The removable battery of an exoskeleton is a case that lies across the wearer's back. This part closes one end. Positions are from the centre of that end, x backward and y up.
- Case: 74 x 102 mm outside, corners rounded by 10 mm, its two rear corners cut back by 5 mm over 16 mm.
- Bosses for 2.9 mm tapping screws at (0, 45.5), (-30, -45) and (27.5, -45).
- Charge gauge: 38 x 46 mm face, centred, read from outside. Behind the part it has a flange of 43 x 51 mm, and a lead that runs to the top of the pack.
- The cell pack ends 21.7 mm inside the case's edge, centred at y = -5, with a 3 mm foam pad on its end. It weighs 1.5 kg and must not slide or touch the gauge. Allow 75 N when the battery is set down hard.
- Carried by hand. 40 a year.

Besides closing the case, the lid has to hold the pack off the gauge across a gap of more than 20 mm. A flat lid can't do that, so I put a collar on its inside, and print both as one piece in PA12 powder.

The collar is 50 x 68 mm with a 2.5 mm wall. Its inside clears the gauge's flange by 1 mm at the sides. It reaches 19.7 mm in, 2 mm short of the pack, so it squeezes the 3 mm foam by a third and leaves no play. Its rim has about 530 mm2, so 75 N press on the foam with only 0.14 MPa. A gap in the collar's upper side lets the gauge's lead through.

The plate is 4 mm thick and follows the case's outline. It has a 38.2 x 46.2 mm window for the gauge, recesses 2 mm deep for the three screw heads, and a 2 mm radius round the outside for the hand.

The model, in CadQuery:

```python
"""Battery lid."""

import cadquery as cq

CLEAR = {3: 3.4, 4: 4.5, 5: 5.5, 6: 6.6}
SINK = {3: 6.5, 4: 8, 5: 9.5, 6: 11}
SHELL = 2.5
BATTERY_W = 180
BATTERY_H = 102
BATTERY_D = 74
LID_T = 4
CELL_D = 21.4
CELL_L = 72
CELLS = (7, 3)
CELLS_Y = -5
END_GAP = 2
COLLAR = (50, 68)
GAUGE_W, GAUGE_L = 38, 46
LID_SCREWS = [(0, 45.5), (-30, -45), (27.5, -45)]

CASE_END = BATTERY_W / 2 - LID_T
PACK_Z = SHELL + END_GAP - BATTERY_W / 2 + CELLS[0] * CELL_D / 2
PACK_TOP = CELLS_Y + CELL_L / 2
PACK_END = PACK_Z + CELLS[0] * CELL_D / 2

x, y = BATTERY_D / 2, BATTERY_H / 2
lid = (
    cq.Workplane("XY")
    .polyline([(-x, -y), (x - 5, -y), (x, 16 - y), (x, y - 16), (x - 5, y), (-x, y)])
    .close()
    .extrude(LID_T)
    .edges("|Z")
    .fillet(10)
    .faces(">Z")
    .edges()
    .fillet(2)
)
lid = lid.cut(cq.Workplane("XY").rect(GAUGE_W + 0.2, GAUGE_L + 0.2).extrude(LID_T))

# a collar keeps the pack off the gauge and the leads
collar_section = (
    cq.Sketch()
    .rect(*COLLAR)
    .vertices()
    .fillet(3)
    .reset()
    .rect(*(size - 2 * SHELL for size in COLLAR), mode="s")
)
collar = (
    cq.Workplane("XY", origin=(0, CELLS_Y, 0))
    .placeSketch(collar_section)
    .extrude(PACK_END + END_GAP - CASE_END)
)
# the gauge's lead passes it
lead = (
    cq.Workplane("XY", origin=(0, 0, -6))
    .moveTo((6 + 18) / 2, PACK_TOP / 2)
    .rect(18 - 6, PACK_TOP)
    .extrude(PACK_END - CASE_END)
)
lid = lid.union(collar).cut(lead)

result = (
    lid.copyWorkplane(cq.Workplane("XY", origin=(0, 0, LID_T)))
    .pushPoints(LID_SCREWS)
    .cboreHole(CLEAR[3], SINK[3], 2, LID_T)
)
```
